Where four cold tube wells come up through a cover, a ring 0.5 mm wide stays open round each. This part closes all four against room air and drips. From the centre of the cover, the wells stand at (±18.75, ±22) and are 34 mm across; the cover's holes are 35 mm. Inside, the cover is 83.2 mm square just under its top. Foam insulation fills the space below, from 3 mm under the top, and can give way by 1 mm. The part is eased down over the rims by hand, and sees 4 to 80 °C and ethanol from wiping. 600 are needed every year.

The seal has to stretch over the rims and then grip, which suits a soft closed-cell EPDM sheet. One stroke of a steel-rule die cuts it, and its adhesive face sticks under the cover's top.

The holes are 32 mm, so each well squeezes the foam by 1 mm all round and stretches the hole by only 6%. That is little enough to ease on by hand.

The sheet is 84 mm square, 0.4 mm oversize on each side in the cover, which closes the outer edge too. At 4 mm thick it overlaps the foam below by 1 mm, so the two press together.

The webs are 5.5 mm between the close wells and 4 mm at the outer edge. None is narrower than the sheet is thick, so the die cuts them without tearing.

CAD program (OpenSCAD, mm):

```openscad
// Well gasket.

$fn = 96;

WELL_PITCH = [37.5, 44];
COVER_W = 88;
COVER_WALL = 2.5;
// stuck under the cover's top; each well squeezes it 1 mm all round
GASKET_T = 4;
GASKET_R = 2;
GASKET_HOLE_D = 32;
FOAM_SNUG = 0.5;
GASKET_W = COVER_W - 2 * (COVER_WALL - FOAM_SNUG);

// Front left, front right, rear left, rear right.
function corners(pitch) =
    [for (j = [-1, 1], i = [-1, 1]) [i * pitch[0] / 2, j * pitch[1] / 2]];

module gasket() {
    linear_extrude(GASKET_T)
        difference() {
            offset(r = GASKET_R)
                square(GASKET_W - 2 * GASKET_R, center = true);
            for (p = corners(WELL_PITCH))
                translate(p)
                    circle(d = GASKET_HOLE_D);
        }
}

gasket();
```
